A small morphing aircraft needs a cross wall near the back of its fuselage, to carry the drives of two hind limbs. Datum: the axis of the spine, a 10 mm square tube; x across, z up, in mm.

- Side plates: inner faces at x ±46, each with slots 1.15 wide and 7.15 tall centred at z −14 and 18.
- Covers: inner faces at z 30.7 and −24.3.
- Two 2.97 rods pass at x ±30, z −8.
- Two 4 mm shafts pass at x ±14.5, z 0. Each runs in a 9 mm bearing that lies against the wall's rear face and must be kept from moving forward; its inner ring is 5.6 across.
- A printed fork sits on the rear face on each side, from x 8.5 to 46. A stalled drive puts a couple of 1.3 N m on it in the wall's plane.
- Each fork's 3 mm pin must be driven out aft from the front. Its line crosses the wall at x ±41.4, z 0, 16° askew in plan.
- The tail servo's lead passes below the spine.
- Four a year.

The main load lies in the wall's own plane, where a thin plate is stiff, so 1 mm phenolic laminate does. It also suits the 1.15 mm slots. Routing cuts the outline and every hole in one setting.

Two 6 mm tabs a side enter the slots. The spine's opening is 10.15 mm square, and 1.6 mm reliefs in its corners let the square tube seat.

The shaft holes are 7.5 mm. That leaves a 0.75 mm ledge ahead of each bearing's outer ring and clears the 5.6 mm inner ring. The rods get 3.1 mm holes.

The holes for driving out the pins are 3.9 mm. A 3 mm drift at 16° needs 3 / cos 16° + 1 × tan 16° = 3.4 mm, so a plain round hole is enough.

A 48 × 10 mm opening below the spine passes the lead. A 76 × 14 mm window above saves mass and leaves 8 mm of plate at each side.

The model, in CadQuery:

```python
"""Rear bulkhead, drawn flat: X across and the brief's z along Y, both from the spine's axis. The rear face is z = 0, and +Z points forward."""

import math
import cadquery as cq

SIDES = {1: "left", -1: "right"}
PLATE = 1
SPINE = 10
GLUE = 0.15
RELIEF = 1.6  # drilled in the inside corners of routed plates
TAB = 6
PIN = 3
SHAFT_BEARING_D = 9
ROD_HOLE = PIN + 0.1
DRIFT_HOLE = PIN + 0.9
HALF_WIDTH = 47
INNER = HALF_WIDTH - PLATE
TAIL_Y = 400
PROFILE = [(TAIL_Y, 21), (235, 50), (105, 57), (32, 42.6), (0, 14), (0, -12), (30, -29), (110, -34), (TAIL_Y, -22)]
REAR_WALL_Y = 344  # front face of the bulkhead
BULKHEAD_TABS = (-14, 18)
HIND_MODULE, HIND_PINION, HIND_WHEEL, HIND_SWEEP = 0.9, 17, 34, 16
HIND_SERVO_X = 14.5
HIND_PINION_Y = 356
RIB_X = 30
RIB_Z = -8


def sin(a):
    return math.sin(math.radians(a))


def cos(a):
    return math.cos(math.radians(a))


def tan(a):
    return math.tan(math.radians(a))


HIND_PINION_R, HIND_WHEEL_R = HIND_MODULE * HIND_PINION / 2, HIND_MODULE * HIND_WHEEL / 2
HIND_X, HIND_Y = HIND_SERVO_X + HIND_PINION_R + HIND_WHEEL_R * cos(HIND_SWEEP), HIND_PINION_Y + HIND_WHEEL_R * sin(HIND_SWEEP)


def height(y, start, end):
    """Height at a station on a straight run of the profile."""
    return start[1] + (y - start[0]) * (end[1] - start[1]) / (end[0] - start[0])


def depth(y):
    """Bottom and top of the fuselage at a station on its straight tail."""
    return height(y, PROFILE[-2], PROFILE[-1]), height(y, PROFILE[1], PROFILE[0])


def window(x0, x1, y0, y1, radius):
    return (
        cq.Workplane("XY")
        .box(x1 - x0, y1 - y0, PLATE, centered=False)
        .edges("|Z")
        .fillet(radius)
        .translate((x0, y0, 0))
    )


ends = depth(REAR_WALL_Y), depth(REAR_WALL_Y + PLATE)
low, high = max(e[0] for e in ends), min(e[1] for e in ends)

# A cross plate with tabs on both edges for the side plates' mortises.
tabs = (
    cq.Workplane("XY")
    .pushPoints([(0, z) for z in BULKHEAD_TABS])
    .rect(2 * (INNER + PLATE), TAB)
    .extrude(PLATE)
)
tab_corners = [(s * INNER, z + e * TAB / 2) for s in SIDES for z in BULKHEAD_TABS for e in (-1, 1)]
plate = (
    cq.Workplane("XY")
    .center(0, (low + high) / 2)
    .rect(2 * INNER, high - low)
    .extrude(PLATE)
    .union(tabs)
)

# A routed opening that takes the square-cornered spine.
opening = SPINE + GLUE
spine_corners = [(x * opening / 2, y * opening / 2) for x in (-1, 1) for y in (-1, 1)]

drift_x = HIND_X + (HIND_Y - REAR_WALL_Y - PLATE / 2) * tan(HIND_SWEEP)

result = (
    cq.Workplane("XY")
    .newObject([plate.val()])
    .pushPoints(tab_corners)
    .circle(RELIEF / 2)
    .cutBlind(PLATE)
    .moveTo(0, 0)
    .rect(opening, opening)
    .cutBlind(PLATE)
    .pushPoints(spine_corners)
    .circle(RELIEF / 2)
    .cutBlind(PLATE)
    .cut(window(-38, 38, 11, 25, 4))
    .cut(window(-24, 24, -20, -10, 3))  # cable way
    .pushPoints([(s * RIB_X, RIB_Z) for s in SIDES])
    .circle(ROD_HOLE / 2)
    .cutBlind(PLATE)
    .pushPoints([(s * drift_x, 0) for s in SIDES])
    .circle(DRIFT_HOLE / 2)  # reaches the hindlimb's pin
    .cutBlind(PLATE)
    .pushPoints([(s * HIND_SERVO_X, 0) for s in SIDES])
    .circle(SHAFT_BEARING_D / 2 - 0.75)
    .cutBlind(PLATE)
)
```
